Two air hoses cross the top of a robot's elbow on their way to the gripper. They need a fixed point that keeps them off the housing while the forearm moves.

Requirements, measured from the flat seat on top of the elbow:
- Seat: 26 mm in diameter, with an M6 stud in its middle that stands 9 mm proud.
- The hoses run parallel to the seat, at least 25 mm above it.
- A rubber bush holds both hoses; it is 11 mm outside and 12 mm long, and is glued in.
- A snagged hose can pull with 50 N along its run.
- Indoors, with some oil mist; in plain view.
- 450 a year.

The post is a short upright with an eye for the bush and a thread for the stud. Flat bar of 6061 aluminium, 20 x 12 mm, already has the section I want. So the part is sawn to 42 mm, drilled twice and tapped, with no fixture beyond a vice.

The 12 mm thickness equals the bush's length. The 11 mm eye lies 32 mm above the seat and leaves 4.5 mm of metal at both sides and on top.

A 50 N pull at the eye makes 1,600 N mm at the foot. Over the 6 mm from the stud to the edge, the stud sees about 270 N, which is little for M6. The bar itself sees under 4 MPa. The M6 thread is 12 mm deep, so the stud's 9 mm never bottoms and the post pulls down on its seat. But which way the eye then faces depends on where the threads start, and on the bare seat it can be up to 90 degrees off the hoses' run. So shim rings, 6 mm inside and 12 mm outside, go under the foot until the post comes tight with its eye in line. The pitch is 1 mm and the eye serves from both sides, so 0.5 mm of shims is the most it takes. Picked in steps of 0.05 mm, each worth 18 degrees, they bring the eye within 9 degrees, which the soft hoses take up. At least 8.5 mm of the stud stays in the post. The rings reach 6 mm from the stud's middle, as the post's edge does, so the loads above hold within 2%. Tumbling rounds the sawn edges, and anodising keeps the bare metal clean.

The model, in build123d:

```python
"""Hose post."""

from typing import NamedTuple
from build123d import *

STOCK = 2
LEAD = 0.5
FINE_PITCH = {8: 1}  # the thread of an M8 connector to IEC 61076-2-104
PITCH = {2.5: 0.45, 3: 0.5, 4: 0.7, 5: 0.8, 6: 1, 10: 1.5, **FINE_PITCH}
HOSE_POST_H = 42
HOSE_POST_W = 20
HOSE_POST_T = 12
HOSE_EYE = 11
HOSE_EYE_Z = 32  # over the foot; shims under the foot, 0.5 at most, line the eye up with the hoses


def frame(origin, z, x):
    return Location(Plane(origin, x_dir=x, z_dir=z))


def right(x, y=0, z=0):
    return frame((x, y, z), (1, 0, 0), (0, 1, 0))


def down(z, x=0, y=0):
    return frame((x, y, z), (0, 0, -1), (1, 0, 0))


class Holes(NamedTuple):
    """Like holes in a face whose z points out of the metal. kind: drill, ream or tap (d is then the thread); sink: a counterbore."""
    at: Location
    points: list
    d: float
    depth: float
    kind: str = "drill"
    through: bool = False
    sink: tuple = ()

    @property
    def drilled(self):
        return self.depth + (0 if self.through or self.kind == "drill" else 3 * PITCH[self.d] if self.kind == "tap" else 1)

    def places(self, lift=0):
        return [self.at * Pos(x, y, lift) for x, y in self.points]


class Seat(NamedTuple):
    """A bore in a casting, from the face `at` down; cored: the diameter that the casting brings; fit: finished with the boring head."""
    at: Location
    d: float
    depth: float
    cored: float = 0
    fit: bool = False


def outline(points, plane=Plane.XY):
    """A polygon; a third number rounds that corner."""
    turn = sum(a[0] * b[1] - b[0] * a[1] for a, b in zip(points, [*points[1:], points[0]]))
    with BuildSketch(plane) as sketch:
        Polygon(*[p[:2] for p in (points if turn > 0 else points[::-1])], align=None)
        for p in points:
            if len(p) > 2:
                fillet(sketch.vertices().sort_by_distance((p[0], p[1], 0))[0], p[2])
    return sketch.sketch


def turned(profile, at=Location()):
    """The solid of an (r, z) profile."""
    with BuildPart() as part:
        revolve(outline(profile, Plane.XZ), Axis.Z)
    return at * part.part


def machine(*features):
    """Cuts seats and holes into the part that is being built."""
    for f in features:
        r = f.d / 2
        if isinstance(f, Seat):
            mouth = [(r, -LEAD), (r + LEAD, 0), (r + LEAD, STOCK + 2)] if f.fit else [(r, STOCK + 2)]
            add(turned([(0, -f.depth), (r, -f.depth), *mouth, (0, STOCK + 2)], f.at), mode=Mode.SUBTRACT)
            continue
        core, end = r - (PITCH[f.d] / 2 if f.kind == "tap" else 0.1), -f.depth - 0.5 * f.through
        tip = [(0, -f.drilled), (core, -f.drilled), (core, end)] if f.drilled > f.depth else [(0, end)]
        mouth = [(r, -f.sink[1]), (f.sink[0] / 2, -f.sink[1]), (f.sink[0] / 2, 0.5)] if f.sink else [(r, 0.5)]
        hole = turned([*tip, (r, end), *mouth, (0, 0.5)])
        add([place * hole for place in f.places()], mode=Mode.SUBTRACT)


HOSE_POST_HOLES = [Holes(right(HOSE_POST_T / 2, 0, HOSE_EYE_Z), [(0, 0)], HOSE_EYE, HOSE_POST_T, through=True), Holes(down(0), [(0, 0)], 6, 12, "tap")]

with BuildPart() as part:
    with BuildSketch():
        Rectangle(HOSE_POST_T, HOSE_POST_W)
    extrude(amount=HOSE_POST_H)
    machine(*HOSE_POST_HOLES)

result = part.part
```
